People lift a hot, full samovar by two horizontal grips, with bare hands.

- Each grip sits between two flat steel arms whose inner faces are 54 mm apart. The arms end in round eyes of 10 mm radius, centred on the grip's axis.
- An M5 rod runs through arms and grip, and a nut at each end clamps them together.
- The arms are joined to a tank at 100 °C.
- The hand pulls up with as much as 160 N.
- The edge of the lid is 33 mm from the grip's axis, and fingers must pass between.
- Rain, steam and smoke reach it.
- Two per samovar, 40,000 a year.

Wood conducts little heat, and beech turns cleanly, so the grip is a beech turning with the grain along its axis. Bare beech does not last in rain and steam: it swells, cracks and rots. So before it is fitted the grip is soaked in a hardening wood oil, bore and ends included, and left to dry. The oil wears off in use, and the owner rubs in more when the wood looks dry.

It is 54 mm long to fill the gap between the arms. The ends are Ø18.6, just inside the 20 mm eyes, and flat so that the rod's nuts can clamp them. The middle swells gently to Ø18.8 and leaves 24 mm for the fingers. Between middle and ends there is a neck of about Ø14.

The Ø5.5 bore passes the M5 rod with play. At the neck about 4 mm of wood remains round it. Even without help from the rod, 160 N spread along the grip gives 160 × 54 / 8 = 1,080 Nmm, which is under 2 MPa at mid-length; the thinner neck sees about 2.3 MPa, so strength is no concern. The profile is symmetrical, so the grip can go in either way round.

The part in CadQuery (millimetres):

```python
"""Grip, turned from beech and soaked in a hardening wood oil."""

import cadquery as cq

M5_CLEAR = 5.5
GRIP_L = 54
GRIP_R = 9.3
GRIP_END = [(6.8, 18.5), (GRIP_R, 22.5), (GRIP_R, GRIP_L / 2)]
GRIP = [*[(r, -z) for r, z in reversed(GRIP_END)], (11.4, 0), *GRIP_END]

section = (
    cq.Sketch()
    .polygon(
        [
            (M5_CLEAR / 2, -GRIP_L / 2),
            *GRIP,
            (M5_CLEAR / 2, GRIP_L / 2),
            (M5_CLEAR / 2, -GRIP_L / 2),
        ]
    )
    # the necks and the shoulders
    .vertices(cq.selectors.BoxSelector((6, -23, -1), (10, 23, 1)))
    .fillet(3)
    .reset()
    # the belly
    .vertices(">X")
    .fillet(65)
    .reset()
)

body = cq.Workplane("XZ").placeSketch(section).revolve(360, (0, 0, 0), (0, 1, 0))

result = body
```
